We need a rod that bolts a steel door to its sill. A quarter turn of the handle must lift it clear. Three per housing, 600 a year.

All heights are below the handle's spindle, with the door locked. A crank pin, 6 mm across, stands at 25 and swings on a 25 mm radius. A key lock's 8 mm bolt enters the rod at 42 and must then stop it moving. A guide plate lies from 925.5 to 928, with a round-ended slot of 19.5 x 4.5 mm. The sill's flange lies from 940 to 946, and its edge is 2.3 mm in front of the slot's centre. The rod must pass behind that edge, and must stay in the guide when lifted.

Wind pulls the door outward with up to 400 N at the rod's end. The door may not be quite home when the rod comes down. Indoor side, some damp.

The slot sets the section at 16 x 4 mm. Wind bends the rod between guide and flange, a lever of 15 mm: 400 x 15 / 42.7 mm³ = 141 MPa, which S235 takes.

From the eye to the tip it measures 933 mm, so locked it ends at 958, 12 mm past the flange. A quarter turn lifts the tip by 25 mm to 933. That clears the flange by 7 mm and is still 5 mm below the guide's underside, so the rod can't drop out.

The head is 22 mm wide, because it holds two holes: 6.3 mm for the crank pin and, 17 mm further down, 9 mm for the lock's bolt. Each side of the larger hole keeps 6.5 mm of metal.

A 15 degree bevel on the flange side of the tip pulls in a door that isn't quite shut. The blank is laser-cut, the bevel ground, and the rod zinc-plated.

The model, in FreeCAD:

```python
"""Lower lock rod.

The crank pin's hole lies on the origin, 25 below the spindle. y runs down to the tip, and the top (z = ROD_T) faces outward, to the flange.
LOCK_Z and ROD_TIP are measured from the door's mid-height.
"""

import math
import FreeCAD as App
import Part
from FreeCAD import Vector

LOCK_Z = -40
CYLINDER_Z = -42
PLUNGER_BOLT_D = 8
ROD_W, ROD_EYE, ROD_T, ROD_CRANK, ROD_TIP, ROD_PIN, ROD_BEVEL = 16, 22, 4, 25, 998, 6, (2.5, 15)


def outline(*corners):
    """A polygon; a corner's third number is its radius."""
    points = [Vector(u, v, 0) for u, v, radius in corners]
    arcs = []
    for i, (u, v, radius) in enumerate(corners):
        corner = points[i]
        back = (points[i - 1] - corner).normalize()
        ahead = (points[(i + 1) % len(points)] - corner).normalize()
        half = back.getAngle(ahead) / 2
        reach = radius / math.tan(half)
        middle = corner + (back + ahead).normalize() * (radius / math.sin(half) - radius)
        arcs.append((corner + back * reach, middle, corner + ahead * reach))
    edges = []
    for i, arc in enumerate(arcs):
        edges.append(Part.LineSegment(arcs[i - 1][2], arc[0]).toShape())
        edges.append(Part.Arc(*arc).toShape())
    return Part.Face(Part.Wire(edges))


def drill(shape, point, d):
    return shape.cut(Part.makeCylinder(d / 2, ROD_T + 2, Vector(*point, -1)))


def lead_in(shape, tip, face, bevel):
    """Bevels the top of a flat piece at its tip."""
    deep, angle = bevel
    run = deep / math.tan(math.radians(angle))
    corners = [(tip + run, face - 2 * deep), (tip + run, face + deep), (tip - 2 * run, face + deep)]
    points = [Vector(-ROD_W, y, z) for y, z in corners]
    wedge = Part.Face(Part.makePolygon(points + points[:1])).extrude(Vector(2 * ROD_W, 0, 0))
    return shape.cut(wedge)


up = -1

eye, barred = ROD_EYE / 2, 0 if up > 0 else -CYLINDER_Z - ROD_CRANK
rod_tip = ROD_TIP - up * LOCK_Z - ROD_CRANK
side = [(eye, -eye, 6), (eye, barred + eye, 6), (ROD_W / 2, barred + 2 * eye, 6), (ROD_W / 2, rod_tip, 5)]

p = outline(*side, *[(-u, v, r) for u, v, r in side[::-1]]).extrude(Vector(0, 0, ROD_T))
p = drill(p, (0, 0), ROD_PIN + 0.3)
if barred:
    p = drill(p, (0, barred), PLUNGER_BOLT_D + 1)
p = lead_in(p, rod_tip, ROD_T, ROD_BEVEL)

result = p
Part.show(result)
```
